Needed 120 times a year, this cap closes the top of a pump motor and holds the upper bearing of its 0.2 kg rotor, which turns at 10,000 rpm. Heights are from the motor's mounting face: the housing has a 51 mm bore from a ledge at 42 to its rim at 47.5, with three radial 3.2 mm holes at 44.8, 120° apart; the bearing, 16 mm outside and 5 wide, sits from 39.5 to 44.5, level with the shaft's end. A sensor board between 36 and 46 mm diameter reaches up to 41.2, the rotor ends at 38, and vents above let damp air on to the cap.

Damp air comes from above, so the cap is blind: a 2 mm roof closes it, with 1 mm free over the shaft's end. I turn it from 6061 bar and anodise it. The 50.96 mm spigot and the bearing seat are cut in one chucking, because together they centre the rotor.

The seat is 16.02 mm, a slip fit for removable retaining compound, which lets the motor be opened again. A 13 mm shoulder behind it touches only the outer ring. The bearing starts below the housing's ledge, so a 22 mm nose reaches down round it, well inside the sensor board. The disc itself stops at 42 mm, 0.8 above that board.

Three M3 threads in the rim take screws through the housing's wall. The disc is 5.5 mm thick, which leaves about 1.2 mm of metal on each side of a thread.

The cap lies flush in the housing and the compound holds it to the bearing, so with a plain top nothing on it could be gripped, and cap or housing would be damaged in opening the motor. Its top therefore has two M3 threads for a puller that stands on the housing's rim. They lie opposite each other on a 36 mm circle, each 30° from the nearest rim thread; threaded 3 mm deep in holes drilled 4 mm deep, they stay blind, with 0.7 mm of metal under the drill's point. The pull passes through the balls of both motor bearings, so both are renewed whenever the motor is opened.

CAD program (CadQuery, mm):

```python
"""Motor cap."""

import math
import cadquery as cq

MOTOR_BEARING = (8, 16, 5)  # 688
MOTOR_SEAT = MOTOR_BEARING[1] + 0.02
MOTOR_L = 47.5
MOTOR_CAP = 5.5
MOTOR_CAP_D = 51
STATOR_L = 25
STATOR_Z = 11
COARSE = {3: 0.5, 4: 0.7, 5: 0.8, 6: 1, 8: 1.25}


def polar(r, degrees):
    return r * math.cos(math.radians(degrees)), r * math.sin(math.radians(degrees))


def lathe(*points):
    """A turned piece, from its half section (diameter, z)."""
    return cq.Workplane("XZ").polyline([(d / 2, z) for d, z in points]).close().revolve(360, (0, 0), (0, 1))


def tapped(at, along, d, thread, depth=None):
    """The tool for a blind tapped hole, which ends in the drill's point."""
    pitch = COARSE[d]
    depth = depth or thread + 3 * pitch
    pilot = round(d - pitch + 0.01, 1)  # the drill that goes before the tap
    tip = depth + pilot / 2 / math.tan(math.radians(59))
    tool = lathe((0, 0), (d, 0), (d, thread), (pilot, thread), (pilot, depth), (0, tip))
    return tool.val().moved(cq.Plane(origin=at, normal=along).location)


MOTOR_CAP_Z, MOTOR_ROOF, MOTOR_CAP_SCREWS = MOTOR_L - MOTOR_CAP, MOTOR_L - 2, (90, 210, 330)
ROTOR_Z, ROTOR_L = STATOR_Z - 2, STATOR_L + 4
TOP_BEARING_Z = ROTOR_Z + ROTOR_L + 1.5
MOTOR_SHOULDER = 13
PULLER_D, PULLER_WAYS = 36, (0, 180)  # the circle of the puller's threads, and where they lie between those in the rim
MOTOR_CAP_HOLES = [
    *[tapped((*polar(MOTOR_CAP_D / 2, a), MOTOR_CAP_Z + 2.8), (*polar(-1, a), 0), 3, 6) for a in MOTOR_CAP_SCREWS],
    *[tapped((*polar(PULLER_D / 2, a), MOTOR_L), (0, 0, -1), 3, 3, depth=4) for a in PULLER_WAYS],  # blind, to keep damp air out
]


def make_motor_cap():
    seat, d, top = MOTOR_SEAT, MOTOR_CAP_D - 0.04, TOP_BEARING_Z + MOTOR_BEARING[2]
    cap = lathe(
        (0, MOTOR_L),
        (0, MOTOR_ROOF),
        (MOTOR_SHOULDER, MOTOR_ROOF),
        (MOTOR_SHOULDER, top),
        (seat, top),
        (seat, TOP_BEARING_Z + 0.3),
        (seat + 0.6, TOP_BEARING_Z),
        (seat + 6, TOP_BEARING_Z),
        (seat + 6, MOTOR_CAP_Z),
        (d, MOTOR_CAP_Z),
        (d, MOTOR_L - 0.3),
        (d - 0.6, MOTOR_L),
    )
    for hole in MOTOR_CAP_HOLES:
        cap = cap.cut(hole)
    return cap


result = make_motor_cap()
```
